Here is the piston for a double-acting clamp cylinder, 1,500 a year. Lengths are from the barrel's mouth, going rearward.

The bore is 40 mm, but only from 5.9 mm on; before that it is wider, for the air inlet, and nothing may seal there. In front the piston must stay behind the flange's face at 3.3 mm. At the rear it lands on a rubber pad whose face is at 75 mm. It travels 62 mm, so 9.7 mm of length is free.

The rod is 12 mm in diameter, with an M6 thread in its end, 12.5 mm deep. The rubber pad has a 12 mm hole in the middle. Pressure is 6 bar at most, from either side: 754 N pushing the rod and 686 N pulling it. The bore is hard anodised and must not be scored. Speed is 64 mm/s, and the grease is meant to last for life.

I turn the piston from 6061-T6, with the rim, both grooves and the rod's socket in one chucking so that they run true. It is 9.2 mm thick, which leaves 0.5 mm to the flange at the front end.

Aluminium must not touch the bore. The rim is 39.6 mm, and a groove 2.5 mm wide at the rear holds a PTFE guide ring that does the sliding. One double-acting seal, 40 x 32 mm, sits in the second groove. Its middle is 3.3 mm behind the front face. At the front end it therefore lies 7.1 mm from the mouth, 1.2 mm inside the full bore.

The rod centres in a socket 12 mm wide and 2 mm deep. An M6 screw from the rear holds it through a 6.6 mm hole, and its 10 mm head fits the hole in the pad. Anaerobic sealant goes in the socket and on the screw's thread: without it air would get round the seal through the screw's hole, and the screw could work loose. The air's push adds about 13 MPa at the rod's end, on top of the screw's own clamping.

The part in build123d (millimetres):

```python
"""Piston. Z = 0 is its rear face, and Z points forward, to the rod and the barrel's mouth."""

from build123d import *

LEAD_IN = 0.3
CLEARANCE = {3: 3.4, 4: 4.5, 5: 5.5, 6: 6.6}
ROD_SEAT = 12
BORE = 40
PISTON_D = 39.6
PISTON_T = 9.2
PISTON_CHAMFER = 0.8
PISTON_SOCKET = 2
PISTON_GROOVE_D, PISTON_GROOVE_WIDTH, PISTON_LAND = 32, 3.15, 4.3
WEAR_GROOVE_D, WEAR_GROOVE_WIDTH, WEAR_LAND = 36.9, 2.5, 0.8  # for a guide ring 2.5 x 1.55, ISO 10766
UP = (Align.CENTER, Align.CENTER, Align.MIN)


def outline(*corners):
    """A sketch through corners (x, y) or (x, y, radius)."""
    points = [c[:2] for c in corners]
    clockwise = sum(a[0] * b[1] - b[0] * a[1] for a, b in zip(points, points[1:] + points[:1])) < 0
    with BuildSketch() as sketch:
        Polygon(*(points[::-1] if clockwise else points), align=None)
        for x, y, radius in (c for c in corners if len(c) == 3):
            fillet(sketch.vertices().sort_by_distance((x, y, 0))[0], radius)
    return sketch.sketch


def turned(*corners):
    """A body of revolution about Z through corners (radius, z)."""
    with BuildPart() as body:
        revolve(Plane.XZ * outline(*corners), Axis.Z)
    return body.part


def mouth(d):
    return [(0, 0), (d / 2 + LEAD_IN, 0), (d / 2, -LEAD_IN)]


def seat(d, depth):
    """A flat-bottomed bore along -Z with a lead-in."""
    return turned(*mouth(d), (d / 2, -depth), (0, -depth))


def ring_groove(root_d, start, width):
    """The room of an outside groove, from start up along Z."""
    return turned((root_d / 2, start), (BORE, start), (BORE, start + width), (root_d / 2, start + width))


with BuildPart() as piston:
    Cylinder(PISTON_D / 2, PISTON_T, align=UP)
    chamfer(piston.edges().sort_by(Axis.Z)[-1], PISTON_CHAMFER)
    chamfer(piston.edges().sort_by(Axis.Z)[0], LEAD_IN)
    add(ring_groove(PISTON_GROOVE_D, PISTON_LAND, PISTON_GROOVE_WIDTH), mode=Mode.SUBTRACT)
    add(ring_groove(WEAR_GROOVE_D, WEAR_LAND, WEAR_GROOVE_WIDTH), mode=Mode.SUBTRACT)
    with Locations((0, 0, PISTON_T)):
        add(seat(ROD_SEAT, PISTON_SOCKET), mode=Mode.SUBTRACT)
    Hole(CLEARANCE[6] / 2)

result = piston.part
```
